- Two of these, riveted 5.2 mm apart, make the moving handle of toggle crimping pliers: 100,000 a year.
- Datum: the jaw pivot, a 6.88 mm pin. The toggle link's 7.88 mm pin is at (16.2, 9).
- Rivets with 3 mm ends: (20.5, 33.5), which also carries a ratchet pawl, (21.6, 58.8) and (23.7, 88.7).
- The nose rests on the fixed frame when open. That straight edge passes 9.5 mm from the datum.
- Grip pocket: starts at (27.7, 38.3), heading 86°, 104 mm deep. Its near wall is 2.5 mm to the left of that line, diverging 0.5°. It is 10.2 mm across at 50 mm and 5.75 mm at 90 mm, with a catch window in the near wall at 25–30 mm.
- The hand gives 310 N; each plate then carries up to 4.6 kN at either pin.
- Greased pivots, workshop dust.

Both sides of the handle need the same outline and holes, so one flat blank serves for both. It is 2.5 mm C45, pierced and blanked, with the two pivot holes shaved and the plate hardened to 42 HRC.

The pins decide the thickness more than the hand does. The worst bearing is at the jaw pin: 4.6 kN over 6.9 × 2.5 mm, about 265 MPa, which hardened C45 takes easily. Both pivot holes are 0.05 mm over their pins.

The nose is an arc about the jaw pivot, with its radius equal to the distance to the frame's edge. It therefore touches at the open position without a separate stop. The tang follows the grip pocket, and a 0.8 mm barb on its inner edge snaps into the window.

The part in CadQuery (millimetres):

```python
"""Handle plate."""

from math import acos, atan2, cos, degrees, radians, sin, tan
import cadquery as cq


def polar(radius, angle):
    return cq.Vector(radius * cos(radians(angle)), radius * sin(radians(angle)), 0)


def heading(v):
    return degrees(atan2(v.y, v.x))


def tangents(arcs):
    """The ends of the straight edges that join arcs (centre, radius), taken anticlockwise; a negative radius is hollow."""
    arcs, lines = [(cq.Vector(centre), r) for centre, r in arcs], []
    for (p, r), (q, s) in zip(arcs, arcs[1:] + arcs[:1]):
        out = polar(1, heading(q - p) - degrees(acos((r - s) / (q - p).Length)))
        lines.append((p + out * r, q + out * s))
    return lines


def contour(arcs):
    """The closed outline of these arcs and their tangents."""
    lines = tangents(arcs)
    first = lines[0][0]
    path = cq.Workplane("XY").moveTo(first.x, first.y)
    for (_, end), (start, _) in zip(lines, lines[1:] + lines[:1]):
        path = path.lineTo(end.x, end.y).tangentArcPoint(start, relative=False)
    return path.close()


def on(plane, arcs):
    """Arcs laid out from a plane, which may be turned over."""
    return [(plane.toWorldCoords(centre), r) for centre, r in arcs][::round(plane.zDir.z)]


PLATE = 2.5
SNUG = 0.07  # the pivot holes are this much under the nominal 7 and 8 mm; the pins are 0.12 under
A = cq.Vector(0, 0, 0)
B = cq.Vector(33.5, 17.5, 0)
C = cq.Vector(49.7, 26.5, 0)
P = cq.Vector(54, 51, 0)
MAIN_D = 8
JAW_PIN_D = 7
FRAME_TILT = 15
FRAME_SEAT = cq.Plane((0, 0, 0), polar(1, FRAME_TILT), (0, 0, 1))
PUNCH_SEAT = -7
FIXED_GRIP = cq.Plane((71.5, 17, 0), polar(1, 8.5), (0, 0, -1))
MOVING_GRIP = cq.Plane((61.2, 55.8, 0), polar(1, 86), (0, 0, 1))
GRIP_WALL = 2.5
CORE_DRAFT = 0.5
WAIST = (90, 211.9)
WAIST_R = 200
BARB_X = 25
BARB_L = 5
BARB_H = 0.8


def inner(x, r):
    """An arc on the tang's inner edge, which leans with the draft of the grip's pocket."""
    return (x, GRIP_WALL + x * tan(radians(CORE_DRAFT)) + r), r


TANG_END, TANG_R = 104, 2.7
TANG = [inner(TANG_END - TANG_R, TANG_R), (WAIST, -WAIST_R - 2.7), ((14.5, 17.4), 5), ((-11, 28.6), -5)]
RIVET_D = 3
TANG_RIVET_X = (20, 50)
TANG_RIVET_Y = 7.5
PAWL_ANCHOR, HANDLE_RIVET = (MOVING_GRIP.toWorldCoords((x, TANG_RIVET_Y)) for x in TANG_RIVET_X)
EYE_R, BACK_Y, KNEE_R = 9, -26.7, 4
KNEE = (8.6, BACK_Y + KNEE_R)
ROOT_R = 4  # a hollow in the fixed frame's outline, at the root of its die seat
THROAT = [((-10.4, -1), -1.2), ((-10.3, -3.4), 1), ((-15.4, PUNCH_SEAT + ROOT_R), -ROOT_R), ((-42, PUNCH_SEAT - 2.2), 2.2)]
FRAME = [(KNEE, KNEE_R), *on(FIXED_GRIP, [inner(-24, 10), *TANG]), ((11.3, 5.6), -3), (A, EYE_R), *on(FRAME_SEAT, THROAT), ((-26.5, BACK_Y + 5), 5)]
HANDLE_EYE_R = contour(FRAME).val().distance(cq.Vertex.makeVertex(B.x, B.y, B.z))
HANDLE = [(at - B, r) for at, r in [(B, HANDLE_EYE_R), *on(MOVING_GRIP, [inner(-31, 6), *TANG])]]
HANDLE_HOLES = [(at - B, d) for at, d in [(B, JAW_PIN_D - SNUG), (C, MAIN_D - SNUG), (P, RIVET_D), (PAWL_ANCHOR, RIVET_D), (HANDLE_RIVET, RIVET_D)]]

# the barb that keeps the grip on
edge = inner(BARB_X, 0)[0][1]
barb = (
    cq.Workplane(MOVING_GRIP)
    .polyline([
        (BARB_X, edge + BARB_H),
        (BARB_X, edge - BARB_H),
        (BARB_X + BARB_L / 2, edge - BARB_H),
        (BARB_X + 1.5 * BARB_L, edge + BARB_H),
    ])
    .close()
    .extrude(PLATE)
    .translate(B * -1)
)

result = contour(HANDLE).extrude(PLATE).union(barb)
for at, d in HANDLE_HOLES:
    result = result.cut(cq.Workplane("XY").moveTo(at.x, at.y).circle(d / 2).extrude(PLATE))
```
